The foot carries a 22 kg robot arm with 5 kg in its hand, and takes in its supply cable. Datum: centre of the sole, with x toward the cable.

- Below: a steel plate with M8 threads on a 150 mm circle at 45°, 135°, 225° and 315°, screwed from above over 16 mm washers. Two 8 mm m6 dowels on that circle, at 90° and 270°, stand 7.5 mm up.
- Above: a joint's spigot, 100 mm across and 12 mm long, entering at height 56. Twelve countersunk M4 screws hold it radially, 6.5 mm below that face, from 15° in 30° steps; a 3 mm pin lies at 90°, 3 mm below it. A rubber band of 111 mm seat covers the screws.
- Connector: upright face at x = 73, centre 24 high, 22 mm square cut-out, two M3 threads 30 apart, 40 × 28 mm flange.
- Inside: an M4 cable clip at radius 55, 65°, height 20.
- 204 N·m tilt or twist. 500 a year.

A bell with a cable room, bosses and a flat for the connector would waste much of a solid block. At 500 a year a sand casting in A356 suits it, with one core for the room. Sole, port, connector face, bolt pockets and holes are machined.

The bell spreads from the joint to 176 mm at the sole, to take in the 150 mm bolt circle, where 204 N·m pulls the worst bolt with 204 / (2 × 0.075) = 1.4 kN. The rim is 10 mm thick under the bolts. Pockets 18 mm wide open outward and upward, so washer, screw and key go in from above.

At the neck the wall between bore and band seat is 5.5 mm. With a fifth of it lost to countersinks and screw holes, it bends at about 5.6 MPa. One dowel has a round hole and the other a radial slot 10 mm long, so the second only stops rotation. The m6 dowels measure 8.006 to 8.015 mm, so at 8.00 mm the foot would jam on them. Hole and slot are therefore 8.02 mm wide, with a tolerance of +0.01/0, which leaves 0.005 to 0.024 mm of play. The core leaves bosses round bolts, dowels and clip screw.

The part in CadQuery (millimetres):

```python
"""Foot."""

from math import cos, radians, sin
import cadquery as cq

SHOULDER_HEIGHT = 122
SEAM_GAP = 1  # between a housing and the link that turns against it
LEAD_IN = 0.5
CLOSE = 0.02  # play of a dowel, of a pilot that centres a bearing, and of a bearing's sliding or bonded ring
PIN_D = 3
PIN_ROW = 3
CLEARANCE = {4: 4.5, 8: 9}
SUNK_HEAD = 2.24  # ISO 10642: head over thread
HEAD_SUNK = 0.3  # seam screws lie so far under the band

RADIUS, FRONT, PORT_R, WALL = 60, 65, 57, 4
SPIGOT_D, SPIGOT, WINDOW_D = 100, 12, 92
SEAM_THREAD, SEAM_SCREWS, SEAM_ROW = 4, 12, 6.5
BAND_R = PORT_R - 1.5  # seat of the seam band

FOOT_H = SHOULDER_HEIGHT - FRONT - SEAM_GAP
FOOT_R, FOOT_RIM, FOOT_ROOM_R, FOOT_ROOM_H = 88, 10, 68, 18
FOOT_PCD = 150
FOOT_BOLT = 8
FOOT_POCKET = 18
DOWEL_D = 8
DOWEL_DEPTH = 9
DOWEL_SLOT = 10
PAD_X, PAD_W, PAD_H, INLET_Z = 73, 46, 40, 24
INLET_W, INLET_R, INLET_DEPTH, INLET_SCREWS = 22, 3, 26, 30  # panel cut-out of a heavy-duty housing, size 3A
CLIP_BOSS = (55 * cos(radians(65)), 55 * sin(radians(65)), 20)  # holds the bus in the foot
CLIP_SCREW_D, CLIP_THREAD = 4, 10.5
NECK = FOOT_H - SPIGOT


def rounded_square(width, height, r):
    return cq.Sketch().rect(width, height).vertices().fillet(r)


def foot_skin():
    """The flared bell with the pad for the base socket."""
    bell = (
        cq.Workplane("XZ")
        .moveTo(0, 0)
        .lineTo(FOOT_R, 0)
        .lineTo(FOOT_R - 0.5, FOOT_RIM - 0.5)
        .spline([(FOOT_R - 9, 24), (RADIUS + 5, 36), (PORT_R + 1, NECK - 1)], includeCurrent=True)
        .lineTo(PORT_R + 1, NECK)
        .lineTo(PORT_R + 0.5, FOOT_H)
        .lineTo(0, FOOT_H)
        .close()
        .revolve(360, (0, 0, 0), (0, 1, 0))
    )
    pad = (
        cq.Workplane("XY", origin=(PAD_X - 10, 0, 1))
        .placeSketch(rounded_square(28, PAD_W + 4, 3))
        .extrude(PAD_H - 1, taper=3)
    )
    beyond = cq.Workplane("YZ", origin=(PAD_X, 0, 0)).rect(3 * FOOT_R, 3 * FOOT_R).extrude(FOOT_R)
    return bell.union(pad).cut(beyond)


def foot_room(past=3):
    """The cored room under the bell, with bosses for the cable clip and round bolts and dowels"""
    window = WINDOW_D / 2
    room = (
        cq.Workplane("XZ")
        .polyline([
            (0, -past),
            (FOOT_ROOM_R - past / 10, -past),
            (FOOT_ROOM_R, -2.5),
            (FOOT_ROOM_R - 1, FOOT_ROOM_H),
            (window, NECK - WALL),
            (window - 0.6, FOOT_H),
            (window - 0.6 - past / 10, FOOT_H + past),
            (0, FOOT_H + past),
        ])
        .close()
        .revolve(360, (0, 0, 0), (0, 1, 0))
    )
    clip_boss = cq.Solid.makeCone(5.5, 6.5, 18, cq.Vector(*CLIP_BOSS), cq.Vector(0, 0, 1))
    bolt_bosses = (
        cq.Workplane("XY")
        .polarArray(FOOT_PCD / 2, 45, 360, 4)
        .circle(FOOT_POCKET / 2 + WALL + 1)
        .extrude(FOOT_H)
    )
    dowel_bosses = (
        cq.Workplane("XY")
        .pushPoints([(0, FOOT_PCD / 2), (0, -FOOT_PCD / 2)])
        .circle(DOWEL_SLOT + 1)
        .extrude(FOOT_H)
    )
    return room.cut(clip_boss).cut(bolt_bosses).cut(dowel_bosses)


def cut_port(body):
    """The female half of a seam: H7 bore with its shoulder, the band's seat, a ring of countersunk holes and the pin's notch."""
    r = SPIGOT_D / 2
    bore = (
        cq.Workplane("XZ")
        .polyline([(0, NECK), (r, NECK), (r, FOOT_H - LEAD_IN), (r + LEAD_IN, FOOT_H), (0, FOOT_H)])
        .close()
        .revolve(360, (0, 0, 0), (0, 1, 0))
    )
    seat = cq.Workplane("XY", origin=(0, 0, NECK)).circle(PORT_R + 6).circle(BAND_R).extrude(SPIGOT)
    body = body.cut(bore).cut(seat)

    head, hole = SUNK_HEAD * SEAM_THREAD / 2 + 1, CLEARANCE[SEAM_THREAD] / 2
    start, z = BAND_R - HEAD_SUNK, FOOT_H - SEAM_ROW
    sink = cq.Solid.makeCone(head, hole, head - hole, cq.Vector(start + 1, 0, z), cq.Vector(-1, 0, 0))
    screw_hole = (
        cq.Workplane("YZ", origin=(start, 0, z))
        .circle(hole)
        .extrude(-(BAND_R - r + 1))
        .union(cq.Workplane(obj=sink))
    )
    for k in range(SEAM_SCREWS):
        body = body.cut(screw_hole.rotate((0, 0, 0), (0, 0, 1), 360 * (k + 0.5) / SEAM_SCREWS))

    inner, outer, width = r - 1, BAND_R + 1, PIN_D + CLOSE
    notch = (
        cq.Workplane("XY", origin=(0, (inner + outer) / 2, FOOT_H))
        .slot2D(outer - inner + width, width, 90)
        .extrude(-(PIN_ROW + PIN_D / 2 + 0.5))
    )
    return body.cut(notch)


foot = cut_port(foot_skin().cut(foot_room()))

# open pockets for the bolts' heads
pockets = (
    cq.Workplane("XY", origin=(0, 0, FOOT_RIM))
    .polarArray(FOOT_PCD / 2 + 10, 45, 360, 4)
    .slot2D(20 + FOOT_POCKET, FOOT_POCKET)
    .extrude(FOOT_H)
)
bolt_holes = (
    cq.Workplane("XY")
    .polarArray(FOOT_PCD / 2, 45, 360, 4)
    .circle(CLEARANCE[FOOT_BOLT] / 2)
    .extrude(FOOT_RIM)
)
foot = foot.cut(pockets).cut(bolt_holes)

# hole and slot are +0.01/0 wide, to slip over m6 dowels
dowel_hole = cq.Workplane("XY", origin=(0, FOOT_PCD / 2, 0)).circle((DOWEL_D + CLOSE) / 2).extrude(DOWEL_DEPTH)
# the second dowel only clocks the foot
dowel_slot = (
    cq.Workplane("XY", origin=(0, -FOOT_PCD / 2, 0))
    .slot2D(DOWEL_SLOT, DOWEL_D + CLOSE, 90)
    .extrude(DOWEL_DEPTH)
)
foot = foot.cut(dowel_hole).cut(dowel_slot)

clip_hole = cq.Workplane("XY", origin=CLIP_BOSS).circle(CLIP_SCREW_D / 2).extrude(CLIP_THREAD)
foot = foot.cut(clip_hole)

inlet = (
    cq.Workplane("YZ", origin=(PAD_X, 0, INLET_Z))
    .placeSketch(rounded_square(INLET_W, INLET_W, INLET_R))
    .extrude(-INLET_DEPTH)
)
inlet_holes = (
    cq.Workplane("YZ", origin=(PAD_X, 0, INLET_Z))
    .pushPoints([(-INLET_SCREWS / 2, 0), (INLET_SCREWS / 2, 0)])
    .circle(3 / 2)
    .extrude(-8)
)
foot = foot.cut(inlet).cut(inlet_holes)

result = foot
```
